- Two jobs at the end of a belt axis: keep fingers off the return pulley, and back up the buffer that stops the carriage. Datum: buffer's axis; mm.
- The pulley stands in a fork whose cheeks reach from 15 to 25 each side of the datum. Their front faces have M4 threads 20 each side and 7 above it.
- Buffer: 20 in diameter on a steel plate, with an M6 stud 8 long, pointing at the fork.
- Screw heads must not stand out toward the carriage.
- Belt strands run above and below: free height from 15 below to 14.9 above. Free width 65.
- Worst load: 6 kN from the buffer, straight toward the fork.
- 400 each year.

The buffer's blow decides the thickness, since the guard bridges a 30 mm gap between the cheeks. Laser-cut S235, 8 mm thick, also gives the M6 stud thread over its whole length.

With 6 kN spread over the 20 mm buffer plate, bending at the middle is 3,000 N × (15 − 4.2) mm = 32.4 N m. Beside the M6 hole 20 mm of width remains: 20 × 8² / 6 = 213 mm³, so 152 MPa, below the steel's 235 MPa yield.

The plate is 54 × 26 mm. It covers both cheeks and fills most of the height between the strands, with 1.9 mm left under the upper one. Two countersunk M4 screws lie flush; they only hold it in place, as the blow presses it onto the fork. The holes are finished in a jig after cutting, and zinc plating keeps rust off.

The part in CadQuery (millimetres):

```python
"""Idler guard. Bridges the fork between the two strands: it carries the far buffer, at its origin, and keeps fingers off the pulley."""

import cadquery as cq

SIDES = (-1, 1)
CLEAR = {3: 3.4, 4: 4.5, 5: 5.5}
FLAT_HEAD = 8.96  # ISO 10642 M4
AXIS_Z = 39.5
GUARD_W = 54
GUARD_H = 26
GUARD_T = 8
GUARD_SCREW_Z = 46.5
CHEEK_IN = 15
CHEEK_OUT = 25
TENSION_Y = (CHEEK_IN + CHEEK_OUT) / 2
BRACKET_R = 3


guard = (
    cq.Workplane("XY")
    .rect(GUARD_W, GUARD_H)
    .extrude(GUARD_T)
    .edges("|Z")
    .fillet(BRACKET_R)
    .faces(">Z")
    .workplane(origin=(0, 0, 0))
    .hole(6)
    .pushPoints([(s * TENSION_Y, GUARD_SCREW_Z - AXIS_Z) for s in SIDES])
    .cskHole(CLEAR[4], FLAT_HEAD, 90)
)

result = guard
```
